A robot's charging contacts, dock receiver and switches need a common mount at the rear edge of its 3 mm base plate, whose top is 135 mm above the floor; the robot may push it against the dock with 214 N at a height of 160 mm. Seen from behind, as (across from the centreline, height): a contact plate with M4 screws at (±45, 160) and live parts behind it within 31 x 28 mm; a receiver with 12 mm eyes at (±15, 122) and M3 screws at (±29, 122); a 16 mm push button at (72, 163); a rocker switch for an 8.5 x 13.5 mm cut-out at (-70, 163); and M3 screws for a circuit board at (-90, 145) and (-56, 177). Two M4 screws come up through the base, 12 mm inside its edge and 72 mm either side of the centre, so that technicians can remove it; 300 a year.

Most items sit above the base, but the receiver sits below its top. So the panel is 200 mm wide from 139 to 186 mm, with a tongue 80 mm wide that runs down past the plate's edge to 112 mm. On either side of the tongue a foot, 56 mm wide, is bent inward onto the base. Gaps of 4 mm free the bends from the tongue.

The tongue also takes the docking push, because it lies against the plate's edge. It only leans there, so the two feet alone hold the moment about the plate's top: 214 x 25 mm = 5.4 N m. On their 112 mm of 2 mm sheet that gives 72 MPa, so 2 mm S235 is enough. Laser and bending make all of it from one blank.

The window behind the contacts is 44 x 34 mm, which keeps the steel 3 mm or more from the live parts. Holes of 5.4 mm take clinch nuts for the contact plate and in the feet, so nobody has to hold those nuts inside.

The model, in CadQuery:

```python
"""Rear panel. Stands on two feet; the tongue between them lies against the base's edge and carries the dock receiver.

It is drawn lying down: x runs across from the centreline, y is the height above the floor, and z points rearward from the inner face.
"""

import cadquery as cq

SIDES = (-1, 1)  # left, right
CLEAR = {3: 3.4, 4: 4.5, 5: 5.5, 6: 6.6, 8: 9.0}
SHEET = 2  # every bend has an inside radius of one thickness
CLINCH = {3: (4.2, 6.3, 1.5), 4: (5.4, 7.9, 2)}  # self-clinching nuts: hole in the sheet, body, height
BASE_Z, BASE_T = 132, 3
FLOOR_Z = BASE_Z + BASE_T
TAIL_X = 327
BOARD_EDGE = 5  # from a board's edge to its screws
PANEL_Y, PANEL_Z, PANEL_WINDOW = 100, (112, 186), (44, 34)
PANEL_TONGUE_Y, PANEL_FOOT, PANEL_SCREWS = 40, 22, [(TAIL_X - 12, s * 72) for s in SIDES]
CONTACT_Z = 160
CARRIER_SCREW_Y = 45
EYE_Z = 122
EYE_Y = 15
EYE_D = 12
EYE_SCREW_Y = 29
BUTTON_AT, BUTTON_HOLE = (72, 163), 16.2
ROCKER_AT, ROCKER_CUT = (-70, 163), (8.5, 13.5)
DOCK_AT = (-73, 161)
DOCK = (44, 42)
DOCK_SCREWS = [(DOCK_AT[0] + s * (DOCK[0] / 2 - BOARD_EDGE), DOCK_AT[1] + s * (DOCK[1] / 2 - BOARD_EDGE)) for s in SIDES]
CARRIER_SCREWS = [(s * CARRIER_SCREW_Y, CONTACT_Z) for s in SIDES]

(low, top), knee, foot = PANEL_Z, FLOOR_Z + 2 * SHEET, FLOOR_Z + SHEET / 2
half = [(PANEL_TONGUE_Y, low), (PANEL_TONGUE_Y, knee), (PANEL_Y, knee), (PANEL_Y, top)]
inner = PANEL_TONGUE_Y + 2 * SHEET

panel = (
    cq.Workplane("XY")
    .polyline(half + [(-x, y) for x, y in half[::-1]])
    .close()
    .extrude(SHEET)
    .edges("|Z and (<Y or >Y)")
    .fillet(5)
)

for y in (-PANEL_Y, inner):
    panel = panel.union(
        cq.Workplane("YZ", origin=(y, 0, 0))
        .moveTo(FLOOR_Z, -PANEL_FOOT)
        .lineTo(FLOOR_Z, -SHEET)
        .tangentArcPoint((knee, SHEET), relative=False)
        .lineTo(knee + 2, SHEET)
        .lineTo(knee + 2, 0)
        .lineTo(knee, 0)
        .tangentArcPoint((FLOOR_Z + SHEET, -SHEET), relative=False)
        .lineTo(FLOOR_Z + SHEET, -PANEL_FOOT)
        .close()
        .extrude(PANEL_Y - inner)
    )

window = cq.Workplane("XY").center(0, CONTACT_Z).rect(*PANEL_WINDOW).extrude(SHEET).edges("|Z").fillet(3)
rocker = cq.Workplane("XY").center(*ROCKER_AT).rect(*ROCKER_CUT).extrude(SHEET)
panel = panel.cut(window).cut(rocker)

for spots, d in (([BUTTON_AT], BUTTON_HOLE), ([(s * EYE_Y, EYE_Z) for s in SIDES], EYE_D + 0.5),
                 ([(s * EYE_SCREW_Y, EYE_Z) for s in SIDES] + DOCK_SCREWS, CLEAR[3]), (CARRIER_SCREWS, CLINCH[4][0])):
    panel = panel.cut(cq.Workplane("XY").pushPoints(spots).circle(d / 2).extrude(SHEET))

panel = panel.cut(
    cq.Workplane("XZ", origin=(0, foot, 0))
    .pushPoints([(y, x - TAIL_X) for x, y in PANEL_SCREWS])
    .circle(CLINCH[4][0] / 2)
    .extrude(SHEET, both=True)
)

result = panel
```
